Before launch a technician pulls this item out of a satellite by a 16 mm split ring of 1.2 mm wire; while fitted, it must hold open two separate break contacts in a 3.5 mm jack socket without connecting them, and stop the dispenser from being shut. Measured from the end face of the socket's 6 mm neck, the bore is 3.6 mm wide and 14 mm deep with its tip spring about 9.8 mm in, while outwards a 12 mm well reaches the cover's face at 9.3 mm and the shut dispenser's wall would stand at 11 mm. The pull is 5 to 10 N, and 12 are made a year.

A metal plug could bridge the two circuits, so the pin is acetal, turned in red to be seen. The shank copies a jack plug: 3.5 mm in diameter and 13.5 mm long, which leaves 0.5 mm at the bottom of the bore. A 2.7 mm waist lies where the tip spring drops in, and its sloping flanks let the spring ride out when the ring is pulled.

The 7 mm head is wider than the neck, so it sets the depth. It is 14.5 mm long and therefore reaches 3.5 mm past the place of the dispenser's wall: the dispenser can't close.

The 2.5 mm eye is drilled across the head 12 mm out. Its inner edge stands 1.45 mm clear of the cover, enough for the 1.2 mm ring wire, and 1.25 mm of acetal remains outside it.

The part in CadQuery (millimetres):

```python
"""Safety pin."""

import cadquery as cq

SAFETY_D, SAFETY_L, SAFETY_HEAD_D, SAFETY_HEAD_T, SAFETY_WAIST = 3.5, 13.5, 7, 14.5, 2.7
SAFETY_EYE, SAFETY_EYE_AT = 2.5, 12


def turned(profile):
    """A solid of revolution from points (radius, length) that begin and end on the axis."""
    return cq.Workplane("XZ").polyline(profile).close().revolve(360, (0, 0, 0), (0, 1, 0))


SAFETY_PROFILE = [(0, -SAFETY_L), (SAFETY_D / 2 - 0.8, -SAFETY_L), (SAFETY_D / 2, 1.4 - SAFETY_L), (SAFETY_D / 2, 2.4 - SAFETY_L), (SAFETY_WAIST / 2, 3.4 - SAFETY_L), (SAFETY_WAIST / 2, 4 - SAFETY_L),
                  (SAFETY_D / 2, 5 - SAFETY_L), (SAFETY_D / 2, 0), (SAFETY_HEAD_D / 2, 0), (SAFETY_HEAD_D / 2, SAFETY_HEAD_T - 0.3), (SAFETY_HEAD_D / 2 - 0.3, SAFETY_HEAD_T), (0, SAFETY_HEAD_T)]

eye = (
    cq.Workplane("XZ", origin=(0, 0, SAFETY_EYE_AT))
    .circle(SAFETY_EYE / 2)
    .extrude(SAFETY_HEAD_D, both=True)
)
pin = turned(SAFETY_PROFILE).cut(eye)

result = pin
```
